Locking pliers need a stationary jaw that grips flat work at its tip and pipe or nuts behind it, and backs up a wire-cutting blade. Take the moving jaw's pivot as datum, with y through the tips and x toward this jaw: the jaws meet on x = 0, the blade lands there from y = 18 to 27, and the moving jaw's pivot lobe fills a radius of about 6 mm round the datum. The jaw is held between handle walls 6.6 mm apart that end near y = 22, by 6.5 mm rivets at (13.0, 13.1) and (6.6, −17.2), against a floor with rounded corners, running straight from (13.8, −20.3) to (21.6, 8.1) and then bending at 57.5 mm radius to (23.6, 21.9), where the walls end; the proof load is 11,120 N toward +x at y = 54.6, the tool works in the damp, and 200,000 are needed a year.

The tip load levers the tang against the handle's floor, so the tang needs a long bearing there as well as its two rivets. I drop forge the jaw in 42CrMo4, parted in its middle plane with 7 degrees of draft, and harden it to about 50 HRC. Forging dies pay at 200,000 a year.

The tang's back is a bead of 3.2 mm radius that follows the floor and stays clear of its corners. The tang's faces are milled to 6.5 mm, which leaves 0.05 mm a side. A hollow of 7 mm radius clears the moving jaw's lobe by about 1 mm.

The gripping pad is 11 mm thick, wider than the tang, to spread the bite. It has nine coarse teeth on an arc for round work and three fine grooves near the tip for flat work. A plain flat at x = 0 is the anvil. Teeth are broached, since forged ones would be blunt. Nickel plating keeps off rust.

CAD program (CadQuery, mm):

```python
"""Fixed jaw."""

import math
import cadquery as cq

JAW_PIVOT = (-10, 147)
TANG_RIVETS = [(0, 162.5), (0, 131.5)]
FIXED_SHEET = 2.5
RIVET = (6.35, 6.5, 8.2, 2.2)
SWELL_Y = 120
FIXED_BACK = [(9.7, SWELL_Y, 0), (12.3, 166, 60), (9.3, 184, 0)]
JAW_LEAN, JAW_L = 12, 61.5
PAD_T = 11
FIXED_JAW_T = 8.5
TANG_T = 6.5
DRAFT, FORGED_R, PAD_BLEND = 7, 1, 0.8
PAD = [(0.5, 27.2, 2), (12.3, 28.8, 8), (11.8, 48, 30), (5, JAW_L, 4), (-2.5, JAW_L, 2), (-2.5, 53, 2), (4.5, 40, 18)]
TANG = [(-1.5, 18, 3), (9.3, -2.4, 7), (-8, -13, 2), (2, -24.5, 6), (9.9, -24.5, 4), (20.4, 14.7, 20), (21, 22.6, 1.5)]  # its nose stops the open jaw
BEAD_R, BEAD_END, BEAD_SPAN = 3.2, 2.5, (0.13, 0.91)  # the tang's round back, and the share of the handle's floor on which it bears
FIXED_JAW = [*TANG, (27, 23.8, 1.7), (26.2, 33, 30), (19, 51.5, 32), (3.5, 60.8, 1.7), (5, 31, 2), (-1.5, 28, 2)]
SHOULDER = [(-4, 19.2, 0), (12, 22.7, 50), (30, 22, 0)]
BITE_AT, BITE_R, TOOTH_H, TOOTH_ANGLE, GULLETS, ROOT_R = (-19, 40.3), 25, 1.5, 6.1, 10, 0.5
FINE_Y, FINE_PITCH, FINE_H, FINE_GULLETS = 54.6, 1.4, 0.6, 3
BLADE_FROM = 15
BLADE_TO = 27.2
BEVEL_W = 1.8
TIP_GAP = 0.25  # the blade meets its anvil first, by what the pivot's play gives away under load
JAW_AT = cq.Location((*JAW_PIVOT, 0), (0, 0, 1), JAW_LEAN)


def within(place, *points):
    """Points in the handle's coordinates, as JAW_PIVOT, TANG_RIVETS and FIXED_BACK are, turned into those of the piece at that place."""
    return [(place.inverse * cq.Location((x, y, 0))).toTuple()[0][:2] for x, y in points]


def bend(before, corner, after):
    """Start, middle and end of the arc that rounds a corner (x, y, radius)."""
    x, y, r = corner
    p = cq.Vector(x, y)
    a = (cq.Vector(*before[:2]) - p).normalized()
    b = (cq.Vector(*after[:2]) - p).normalized()
    half = a.getAngle(b) / 2
    reach = r / math.tan(half)
    return p + a * reach, p + (a + b).normalized() * (r / math.sin(half) - r), p + b * reach


def rounded(corners, close=False):
    """A wire along the corners (x, y, radius)."""
    if close:
        corners = [corners[-1], *corners, corners[0]]
    bends = [bend(*c) for c in zip(corners, corners[1:], corners[2:])]
    if close:
        start = bends[0][2]
        bends = bends[1:] + bends[:1]
    else:
        start = cq.Vector(*corners[0][:2])
    line = cq.Workplane("XY").moveTo(start.x, start.y)
    for first, middle, last in bends:
        line = line.lineTo(first.x, first.y)
        if (last - first).Length > 1e-6:
            line = line.threePointArc(middle, last)
    return line.close() if close else line.lineTo(*corners[-1][:2]).wire()


def outline(corners):
    return rounded(corners, close=True)


def forged(corners, thickness):
    """A drafted slab with round edges, from the parting plane up."""
    return outline(corners).extrude(thickness / 2, taper=DRAFT).faces(">Z").edges().fillet(FORGED_R)


def jaw_half(corners, thickness):
    """The body of a jaw with its raised pad, from the parting plane up."""
    body = forged(corners, thickness)
    pad = forged(PAD, PAD_T)

    def seam(edge):
        """Whether the edge lies where the body and the pad meet."""
        middle = cq.Vertex.makeVertex(*edge.positionAt(0.5).toTuple())
        return all(part.val().distance(middle) < 1e-3 for part in (body, pad))

    return body.union(pad).edges().filter(seam).fillet(PAD_BLEND)


def fixed_jaw_forging():
    floor = rounded(FIXED_BACK).val()
    start, end = [floor.positionAt(share) for share in BEAD_SPAN]
    back = rounded([(start.x, start.y, 0), FIXED_BACK[1], (end.x, end.y, 0)]).val()
    bead = (
        cq.Workplane(cq.Plane(origin=start, xDir=(0, 0, 1), normal=back.tangentAt(0)))
        .center(0, -FIXED_SHEET - BEAD_R)
        .circle(BEAD_R)
        .sweep(back)
        .faces("<Y")
        .edges()
        .fillet(BEAD_END)
    )
    return (
        jaw_half(FIXED_JAW, FIXED_JAW_T)
        .mirror("XY", union=True)
        .union(cq.Workplane(obj=bead.val().moved(JAW_AT.inverse)))
    )


def mouth():
    """The free space before the jaw: the cutter's flat, coarse teeth on an arc, fine teeth and the flat tip."""
    cutter = [(-2 * BEVEL_W, BLADE_FROM, 0), (0, BLADE_FROM, 0), (0, BLADE_TO - 0.4, 0), (BEVEL_W + 0.2, BLADE_TO - 0.1, 0)]
    coarse = []
    for i in range(2 * GULLETS - 1):
        r = BITE_R - TOOTH_H * (i % 2)
        angle = math.radians((i + 1 - GULLETS) * TOOTH_ANGLE / 2)
        coarse.append((BITE_AT[0] + r * math.cos(angle), BITE_AT[1] + r * math.sin(angle), 0 if i % 2 else ROOT_R))
    tip = TIP_GAP / 2
    fine = [(tip if k else tip + FINE_H, FINE_Y + i * FINE_PITCH + k * FINE_H, 0) for i in range(FINE_GULLETS) for k in (-1, 0, 1)]
    return outline([*cutter, *coarse, (tip, FINE_Y - FINE_PITCH, 0), *fine, (tip, JAW_L + 1, 0), (-2 * BEVEL_W, JAW_L + 1, 0)])


def cheeks(step, thickness):
    """What is taken off both faces of a jaw below that step, so that it fits its trough."""
    return (
        outline([*step, (JAW_L, step[-1][1], 0), (JAW_L, -JAW_L, 0), (-JAW_L, -JAW_L, 0), (-JAW_L, step[0][1], 0)])
        .extrude(PAD_T / 2)
        .translate((0, 0, thickness / 2))
        .mirror("XY", union=True)
    )


rivet_holes = (
    cq.Workplane("XY")
    .pushPoints(within(JAW_AT, *TANG_RIVETS))
    .circle(RIVET[1] / 2)
    .extrude(PAD_T, both=True)
)

result = (
    fixed_jaw_forging()
    .cut(cheeks(SHOULDER, TANG_T))
    .cut(mouth().extrude(PAD_T, both=True))
    .cut(rivet_holes)
)
```
